Two flat plates meet at 7.5° above an exoskeleton's knee: the drive bracket, and the thigh extension, a flat bar on its wearer's side. Fill the gap between them so that they can be bolted hard together.

Use the bracket's face as datum. Four M5 screws come through the bar, square to the bar, and thread into the bracket. They form a 16 × 16 mm square on the bar's face. Gaps and heights are taken where the screws leave that face, the heights along the bracket. The gap, square to the bracket, is 8.1 mm at the lower pair and 6.1 mm at the upper. The bracket's tab is 30 mm wide, centred on the screws, and ends 7 mm above the upper pair. The head of a gearbox screw comes to within 7.8 mm below the lower pair.

The knee's 13.5 N m tries to turn the joint in the plane of its faces. Yearly need: two.

The joint should hold by friction, so the filler must be solid and bear on its whole face. Each screw is 11.3 mm from the middle of the square, so 13.5 N m asks 13,500/(4 × 11.3) = 300 N of it, which a tightened M5 holds by friction.

I mill the section from a 6061-T6 block: 9.1 mm thick at the bottom, 5.3 mm at the top and 29 mm high. The lower edge stops 7.2 mm below the lower screws, just clear of the gearbox screw's head. The width is 28 mm, 1 mm inside the tab on each side.

The four 5.5 mm holes are drilled in a jig, square to the slope and not to the bracket's side. The screw heads then seat flat in the thigh extension, and the screws are not bent as they tighten.

The part in build123d (millimetres):

```python
"""Knee wedge, in the knee's frame: x points toward the wearer, y backward and z up.

The origin is on the knee drive's axis, at the bracket's far side; the face that the wedge bears on is at x = 6.
"""

import math
from build123d import *

X = Vector(1, 0, 0)
PLATE = 6
CLEAR = {3: 3.4, 4: 4.5, 5: 5.5, 6: 6.6, 8: 9}
KNUCKLE_T = 14
THIGH_BAR_X = KNUCKLE_T / 2
KNEE_AT, KNEE_KINK = (-18, 15, -307), 7.5
WEDGE_W, WEDGE_LOW, WEDGE_HIGH = 28, 31, 60
WEDGE_HOLES = [(y, z) for y in (-8, 8) for z in (-271, -255)]  # square to the thigh extension


def sin(degrees):
    return math.sin(math.radians(degrees))


def cos(degrees):
    return math.cos(math.radians(degrees))


def aim(point, axis):
    """A place whose z points along the axis."""
    return Plane(origin=point, z_dir=axis).location


def spots(normal, level, points):
    """Places on the face at that level which looks along the normal; points give the other two coordinates."""
    k = [abs(v) for v in normal].index(1)
    return [aim((*p[:k], level, *p[k:]), normal) for p in points]


def front(y):
    """The plane across y; what is extruded from it grows forward."""
    return Plane.XZ.offset(-y)


def lathed(profile, axis=Axis.Z):
    """The solid of revolution of (radius, height) corners."""
    with BuildPart() as part:
        with BuildSketch(Plane.XZ if axis == Axis.Z else Plane.XY):
            Polygon(*(profile if axis == Axis.Z else [p[::-1] for p in profile]), align=None)
        revolve(axis=axis)
    return part.part


def cut(places, profile):
    tool = lathed([(0, 0), *profile, (0, profile[-1][1])] if profile[-1][0] else [(0, 0), *profile])
    with Locations(*places):
        add(tool, mode=Mode.SUBTRACT)


def hole(places, d, depth, lead=0):
    cut(places, [(d / 2 + lead, 0), (d / 2, -lead), (d / 2, -depth)] if lead else [(d / 2, 0), (d / 2, -depth)])


KNEE_ON_THIGH = Pos(*KNEE_AT) * Rot(0, KNEE_KINK, 0)


def wedge_top(z):
    """The face of the thigh extension, in the knee's frame."""
    return (THIGH_BAR_X - PLATE - KNEE_AT[0] - z * sin(KNEE_KINK)) / cos(KNEE_KINK)


WEDGE_SCREWS = [KNEE_ON_THIGH.inverse() * place for place in spots(X, THIGH_BAR_X - PLATE, WEDGE_HOLES)]  # on the wedge's slope, in the knee's frame

with BuildPart() as wedge:
    with BuildSketch(front(WEDGE_W / 2 - KNEE_AT[1])):
        Polygon((PLATE, WEDGE_LOW), (wedge_top(WEDGE_LOW), WEDGE_LOW), (wedge_top(WEDGE_HIGH), WEDGE_HIGH), (PLATE, WEDGE_HIGH), align=None)
    extrude(amount=WEDGE_W)
    hole(WEDGE_SCREWS, CLEAR[5], 3 * PLATE)

result = wedge.part
```
